The electronics on a drone's nose need a cover against rain, spray and sun that lets satellite signals through and comes off for service. Measure from the middle of the cover's rear edge at rim level, with y negative toward the nose. Brackets inside take M4 screws at x = ±52, 23 mm up, and M3 screws at x = ±46, 54 mm up, on a front wall about 205 mm forward. On each flank, 180 mm out at rim level, an M4 screw lies at y = −16, 66 mm up.

Two receivers, 34 mm across, stand at (±122, −33) and reach 84 mm up. Folding arms hinge at (±200, −90) and need the flanks open to 52 mm above the rim, from the rear edge to 160 mm forward, though the joints should be roofed over. Rotor wash presses on the cover with about 20 N. The need is 120 a year.

Metal would shut out the satellites, and at 120 a year an injection mould of this size would never be paid back. ASA sheet stands sunlight and forms over one inexpensive tool, so I vacuum-form the cover from 3 mm sheet and rout its edges.

Forming thins the sheet to about 1.6 mm, enough for a 20 N load. The walls lean 4° so the cover comes off the tool. The roof rises to about 110 mm at the rear, clear of the receivers, and two lengthwise ridges stiffen what would be a wide, flat panel.

Wings reach out over the arm joints, to about 475 mm across. Their skirts are trimmed 53.5 mm above the rim, so the arms swing out beneath them. The rear is left open: the sheet forms a wall there too, which leans like the others and is routed away once the cover is off the tool.

Six clearance holes match the brackets: four in the front wall and one in each flank. All the screws are reached from outside.

The part in CadQuery (millimetres):

```python
"""Canopy."""

import math
import cadquery as cq

CLEAR = {3: 3.4, 4: 4.5, 5: 5.5, 6: 6.6}  # ISO 273 medium clearance holes
CANOPY_WALL, CANOPY_DRAFT, CANOPY_EDGE = 1.6, 4, 5  # 3 mm sheet, thinned in forming
CANOPY_PLAN = [(60, -205, 15), (74, -211, 22), (128, -200, 30), (188, -166, 30), (253, -118, 22), (180, -46, 20), (180, 40, 0)]  # x, y, corner radius
CANOPY_ROOF = [(-240, 65, 130, 55, 14), (-100, 98, 107, 97, 54), (80, 116, 77, 121, 96)]  # y, crown, ridge x, ridge, eave
CANOPY_EAVE_X, CANOPY_VALLEY = 290, 26
NOTCH_Z, NOTCHES = 53.5, [(183, -200, -50), (168, -75, 10)]  # x, from y, to y
CANOPY_SCREWS = [(52, 23, 4), (46, 54, 3)]  # x, z and thread, on the front wall
CANOPY_SIDE_SCREW = (-16, 66)  # y, z
SIDES = (-1, 1)


def tan(degrees):
    return math.tan(math.radians(degrees))


def both_sides(half):
    """An outline from its right half."""
    return [*half, *((-p[0], *p[1:]) for p in reversed(half))]


def outline(corners, z, inset=0):
    """A wire at height z through counterclockwise corners (x, y, radius), drawn in all round by inset."""
    points = [cq.Vector(x, y, z) for x, y, _ in corners]
    stretches = []
    for k, corner in enumerate(corners):
        come = (points[k] - points[k - 1]).normalized()
        go = (points[(k + 1) % len(points)] - points[k]).normalized()
        tip = points[k] + cq.Vector(0, 0, 1).cross(come + go) * (inset / (1 + come.dot(go)))
        half = math.atan2(come.cross(go).z, come.dot(go)) / 2
        radius = corner[2] - inset * math.copysign(1, half) if corner[2] else 0
        reach = radius * abs(math.tan(half))
        if radius > 0:
            middle = tip + (go - come).normalized() * (radius * (1 / math.cos(half) - 1))
            stretches.append([tip - come * reach, middle, tip + go * reach])
        else:
            stretches.append([tip])
    edges = []
    for here, after in zip(stretches, stretches[1:] + stretches[:1]):
        if len(here) == 3:
            edges.append(cq.Edge.makeThreePointArc(*here))
        if (after[0] - here[-1]).Length > 1e-6:
            edges.append(cq.Edge.makeLine(here[-1], after[0]))
    return cq.Wire.assembleEdges(edges)


def spline_point(poles, knots, u):
    """The point at u on a cubic B-spline."""
    k = max(i for i in range(3, len(poles)) if knots[i] <= u)
    row = poles[k - 3 : k + 1]
    for r in (1, 2, 3):
        row = [
            a + (b - a) * ((u - knots[k - 3 + r + j]) / (knots[k + 1 + j] - knots[k - 3 + r + j]))
            for j, (a, b) in enumerate(zip(row, row[1:]))
        ]
    return row[0]


def control_spline(poles, knots):
    """A cubic B-spline edge from its poles and knots, drawn through its points at the knots."""
    stops = knots[3:-3]
    start = (poles[1] - poles[0]) * (3 / (stops[1] - stops[0]))
    end = (poles[-1] - poles[-2]) * (3 / (stops[-1] - stops[-2]))
    return cq.Edge.makeSpline(
        [spline_point(poles, knots, u) for u in stops],
        tangents=[start, end],
        parameters=stops,
        scale=False,
    )


def canopy_body(inset):
    """The canopy as a solid that runs on past its trimmed edges; drawn in by the wall it is the forming tool."""
    roof = []
    for y, crown, ridge_x, ridge, eave in CANOPY_ROOF:
        valley, fall = min(crown - 3, ridge - 2), (ridge - eave) / (CANOPY_EAVE_X - ridge_x)
        half = [
            (25, crown),
            (ridge_x - CANOPY_VALLEY - 8, valley + 0.5),
            (ridge_x - CANOPY_VALLEY, valley),
            (ridge_x - 7, ridge - 0.7),
            (ridge_x, ridge),
            (ridge_x + 8, ridge - 8 * fall),
            (CANOPY_EAVE_X, eave),
        ]
        poles = [cq.Vector(x, y, z - inset * 1.03) for x, z in both_sides(half[::-1])]
        knots = [CANOPY_EAVE_X - sum(p.x for p in poles[k : k + 3]) / 3 for k in range(1, len(poles) - 3)]
        crest = control_spline(poles, [0.0] * 4 + knots + [2.0 * CANOPY_EAVE_X] * 4)
        below = [cq.Vector(-CANOPY_EAVE_X, y, -40), cq.Vector(CANOPY_EAVE_X, y, -40)]
        sides = [cq.Edge.makeLine(a, b) for a, b in zip([poles[-1], *below], [*below, poles[0]])]
        roof.append(cq.Wire.assembleEdges([crest, *sides]))
    walls = [outline(both_sides(CANOPY_PLAN), z, inset + z * tan(CANOPY_DRAFT)) for z in (-10, 125)]
    return (
        cq.Workplane(obj=cq.Solid.makeLoft(walls, True))
        .intersect(cq.Workplane(obj=cq.Solid.makeLoft(roof)))
        .faces(">Z")
        .edges()
        .filter(lambda e: e.Center().y < 20)
        .fillet(CANOPY_EDGE - inset)
    )


def canopy_screw_seats():
    """Where the six screws bear on the canopy, Z outward, and their threads."""
    slope = tan(CANOPY_DRAFT)
    front = [
        (cq.Plane(origin=(s * x, CANOPY_PLAN[0][1] + z * slope, z), normal=(0, -1, slope)), thread)
        for x, z, thread in CANOPY_SCREWS
        for s in SIDES
    ]
    y, z = CANOPY_SIDE_SCREW
    return front + [
        (cq.Plane(origin=(s * (CANOPY_PLAN[-1][0] - z * slope), y, z), normal=(s, 0, slope)), 4)
        for s in SIDES
    ]


canopy = (
    canopy_body(0)
    .cut(canopy_body(CANOPY_WALL))
    .intersect(cq.Workplane("XY").box(600, 300, 200, centered=(True, False, False)).translate((0, -300, 0)))
)
for x, start, end in NOTCHES:  # the arms swing under the wings
    canopy = canopy.cut(
        cq.Workplane("XY", origin=(0, (start + end) / 2, NOTCH_Z))
        .pushPoints([(s * (x + 50), 0) for s in SIDES])
        .rect(100, end - start)
        .extrude(-80)
    )
for seat, thread in canopy_screw_seats():
    canopy = canopy.cut(cq.Workplane(seat).circle(CLEAR[thread] / 2).extrude(5, both=True))

result = canopy
```
